A drone's landing legs hang from its carbon cross tubes. Design the connection at the top of a leg.

- Cross tube: 40 mm outside, 1.5 mm wall, horizontal. It must not be drilled here, and its end is free during assembly.
- Leg: aluminium tube 22 mm outside, 17 mm bore, vertical. Its top stands 27 mm below the cross tube's axis, in line with it, and has a 4.5 mm cross hole 17 mm below the top, parallel to the ground and square to the cross tube.
- Load: a 49 kg aircraft lands on four legs at 1 m/s, about 120 N at rest and 6 J at touchdown for each. The foot stands 185 mm outboard of the leg's top, along the cross tube.
- In flight, tank and battery hang on rails clamped to the legs. With the legs themselves that is about 32 kg when full, a pull of 80 N on each leg's top.
- A leg can be removed with hand tools.
- Mud, hosing and pesticide.

Volume: 600 a year.

The cross tube can't be drilled, so the part grips it by friction: a ring 26 mm wide, 47 mm outside and bored 40.1. It slides on from the tube's end. One slit and one M4 screw close it, so the 1.5 mm carbon wall is squeezed all round instead of at two points.

Below, a flat foot meets the leg's top at 27 mm, so landing forces pass face to face and not through a bolt. A plug, 16.8 mm across and 30 mm long, enters the leg and keeps it upright. An M4 cross bolt 17 mm below the foot carries what hangs from the leg in flight: 80 N on two sections of the bolt, under 5 MPa. It needs a lock nut, for tank and battery hang on it. Drawn out, it frees the leg for exchange, but only after the tank is emptied, the battery taken out, aircraft and rails propped, and the rail's clamp on the leg slackened.

Ring, foot and plug are one piece, milled from 6061-T6, so no weld softens the metal where the leg bends it. The piece is anodised, because bare aluminium corrodes against wet carbon. Standing, 120 N × 185 mm bends the plug with at most 48 MPa; drop tests must show what landings add.

The model, in FreeCAD:

```python
"""Leg clamp."""

from math import sqrt
import FreeCAD as App
import Part
from FreeCAD import Vector

TUBE_D = 40
SEAT_D = TUBE_D + 0.1                       # slides over the tube until the screw closes it
SLIT = 1.5
LEAD_IN = 0.5
CLEAR = {3: 3.4, 4: 4.5, 5: 5.5, 6: 6.6, 10: 10.2, 12: 12.5}      # clearance holes
LEG_D = 22
LEG_WALL = 2.5
LEG_CLAMP_W, LEG_CLAMP_D, LEG_CLAMP_FOOT, LEG_CLAMP_FILLET = 26, 47, 27, 4.5
PINCH_Y, PINCH_END, PINCH_H, PINCH_SEAT = 28.5, 34, 14, 8
PLUG_D, PLUG_L, PLUG_BOLT = LEG_D - 2 * LEG_WALL - 0.2, 30, 17
DOWN, UP = Vector(0, 0, -1), Vector(0, 0, 1)


def peg(at, along, d, length):
    return Part.makeCylinder(d / 2, length, Vector(*at), Vector(*along))


def block(x, y, z):
    return Part.makeBox(abs(x[1] - x[0]), abs(y[1] - y[0]), abs(z[1] - z[0]),
                        Vector(min(x), min(y), min(z)))


def lead_in(at, along, d):
    return Part.makeCone(d / 2 + LEAD_IN, d / 2, LEAD_IN, Vector(*at), Vector(*along))


C = LEAD_IN


def leg_clamp_section():
    x = -LEG_CLAMP_W / 2
    r, f = LEG_CLAMP_D / 2, LEG_CLAMP_FILLET
    h, w = PINCH_H / 2, LEG_D / 2 + 1
    pinch_y = sqrt((r + f) ** 2 - (h + f) ** 2)
    foot_z = -sqrt((r + f) ** 2 - (w + f) ** 2)
    k = r / (r + f)                         # from a fillet's centre to its end on the circle

    def p(y, z):
        return Vector(x, y, z)

    def line(a, b):
        return Part.LineSegment(a, b).toShape()

    def arc(a, b, centre, radius):
        middle = centre + (a + b - centre * 2).normalize() * radius
        return Part.Arc(a, middle, b).toShape()

    top = p(k * pinch_y, k * (h + f))
    left = p(-k * (w + f), k * foot_z)
    right = p(k * (w + f), k * foot_z)
    bottom = p(k * pinch_y, -k * (h + f))
    edges = [
        line(p(PINCH_END, -h), p(PINCH_END, h)),
        line(p(PINCH_END, h), p(pinch_y, h)),
        arc(p(pinch_y, h), top, p(pinch_y, h + f), f),
        Part.Arc(top, p(-r, 0), left).toShape(),
        arc(left, p(-w, foot_z), p(-w - f, foot_z), f),
        line(p(-w, foot_z), p(-w, -LEG_CLAMP_FOOT)),
        line(p(-w, -LEG_CLAMP_FOOT), p(w, -LEG_CLAMP_FOOT)),
        line(p(w, -LEG_CLAMP_FOOT), p(w, foot_z)),
        arc(p(w, foot_z), right, p(w + f, foot_z), f),
        arc(right, bottom, p(0, 0), r),
        arc(bottom, p(pinch_y, -h), p(pinch_y, -h - f), f),
        line(p(pinch_y, -h), p(PINCH_END, -h)),
    ]
    return Part.Face(Part.Wire(edges))


end = -LEG_CLAMP_FOOT - PLUG_L
clamp = leg_clamp_section().extrude(Vector(LEG_CLAMP_W, 0, 0))
plug = peg((0, 0, end + C), UP, PLUG_D, PLUG_L - C)
plug = plug.fuse(Part.makeCone(PLUG_D / 2 - C, PLUG_D / 2, C, Vector(0, 0, end)))
clamp = clamp.fuse(plug).removeSplitter()

for tool in (
    peg((LEG_CLAMP_W / 2, 0, 0), (-1, 0, 0), SEAT_D, LEG_CLAMP_W),
    lead_in((LEG_CLAMP_W / 2, 0, 0), (-1, 0, 0), SEAT_D),
    block((-LEG_CLAMP_W, LEG_CLAMP_W), (0, PINCH_END), (-SLIT / 2, SLIT / 2)),
    peg((0, PINCH_Y, 0), DOWN, CLEAR[4], PINCH_H),
    peg((0, PINCH_Y, -PINCH_H / 2), DOWN, PINCH_SEAT, PINCH_H),
    peg((0, PINCH_Y, 0), UP, 4, PINCH_H),
    peg((0, -LEG_D, -LEG_CLAMP_FOOT - PLUG_BOLT), (0, 1, 0), CLEAR[4], 2 * LEG_D),
):
    clamp = clamp.cut(tool)

result = clamp.removeSplitter()
Part.show(result)
```
